Please design the base of a tabletop nativity stable. It lies on a table, carries 3 kg of figures and keeps four 3 mm walls square while the owner builds by hand. The walls stand on its top face.

Measure from the middle of the base, x to the right and y to the back.

- Front and back walls: inner faces at y = ±147. Each has four feet, 40 mm long and 2.7 mm deep, centred at x = ±105 and ±210. They press straight down, and small nibs make them 40.35 mm long near the root. These walls must then stand alone.
- Side walls: outer faces at x = ±258. Each has three plain feet, 40 mm long and 2.7 mm deep, at y = -90, 0 and 90. They come in sideways from outside, and the base must grip them.

Wall thickness varies by 0.15 mm. Nothing may stand out underneath. Stay within the roof's outline, 540 x 320 mm. Dry rooms; 600 a year, without special tooling.

The base locates the walls, so it is one flat piece of 3 mm MDF, laser cut with all its slots in one setting. At 3 mm it is deeper than the 2.7 mm feet.

The front and back walls get closed slots, 40.25 x 3.25 mm. The feet's nibs are then 0.1 mm tight. Each slot starts at y = 147, the wall's inner face, so a thick board takes up play only on the outside. The base runs on to y = 157, which leaves a 6.75 mm web to hold a wall that is pushed outward.

The side walls arrive sideways, so their notches are open at the edge and 3 mm deep, and the base ends flush with them at 516 mm. Their feet are plain, so each notch has two R 1 nibs, 39.9 mm apart, and a 0.8 mm lead-in. Outer corners are rounded to R 1.5 for the hands.

CAD program (FreeCAD, mm):

```python
"""Floor. The jig for the walls: closed slots for the gables, open notches for the side walls."""

import FreeCAD as App
import Part
from FreeCAD import Vector

T = 3  # the board, for every piece
CORNER_R = 1.5  # outer corners, which hands meet
PLAY = 0.25  # of a tab in its slot: room for the glue and for a board up to 3.25
GRIP = 0.1  # interference over the two nibs of a joint
NIB_R = 1
NIB_AT = 1.2  # from the root of a tab or notch
LEAD_IN = 0.8  # chamfer at the end of a tab and the mouth of a notch
WIDTH = 516
DEPTH = 300
FLOOR_RIM = 7  # beyond each gable, while the sides are flush
GABLE_SLOT = DEPTH / 2 - T + (T + PLAY) / 2  # centre line: the side walls set a gable's inner face, so the play lies outside
FOOT_TAB = 40
GABLE_FEET = (-210, -105, 105, 210)  # middles of the feet of the gables, the front and back walls
SIDE_FEET = (-90, 0, 90)

Z_AXIS = Vector(0, 0, 1)


def notch(length):
    """Notch with its mouth on the x axis and a nib on each flank. A plain tab of that length goes in sideways."""
    flank = (length + PLAY) / 2
    nib = (length - GRIP) / 2 + NIB_R
    right_nib = Part.makeCylinder(NIB_R, T, Vector(nib, T - NIB_AT, 0))
    # turned, not copied across, so that the seam stays out of the notch
    left_nib = right_nib.rotated(Vector(0, T - NIB_AT, 0), Z_AXIS, 180)
    outline = Part.makePolygon([
        Vector(-flank - LEAD_IN, 0, 0),
        Vector(flank + LEAD_IN, 0, 0),
        Vector(flank, LEAD_IN, 0),
        Vector(flank, T, 0),
        Vector(-flank, T, 0),
        Vector(-flank, LEAD_IN, 0),
        Vector(-flank - LEAD_IN, 0, 0),
    ])
    return Part.Face(outline).extrude(Vector(0, 0, T)).cut([left_nib, right_nib])


floor_depth = DEPTH + 2 * FLOOR_RIM
floor = Part.makeBox(WIDTH, floor_depth, T, Vector(-WIDTH / 2, -floor_depth / 2, 0))
floor = floor.makeFillet(CORNER_R, [e for e in floor.Edges if e.BoundBox.ZLength > T / 2])

slot_length = FOOT_TAB + PLAY
slot_width = T + PLAY
slots = [
    Part.makeBox(
        slot_length,
        slot_width,
        T,
        Vector(x - slot_length / 2, end * GABLE_SLOT - slot_width / 2, 0),
    )
    for x in GABLE_FEET
    for end in (-1, 1)
]
floor = floor.cut(slots)

for side in (-1, 1):
    side_notch = notch(FOOT_TAB).rotated(Vector(0, 0, 0), Z_AXIS, side * 90)
    for y in SIDE_FEET:
        floor = floor.cut(side_notch.translated(Vector(side * WIDTH / 2, y, 0)))

result = floor
Part.show(result)
```
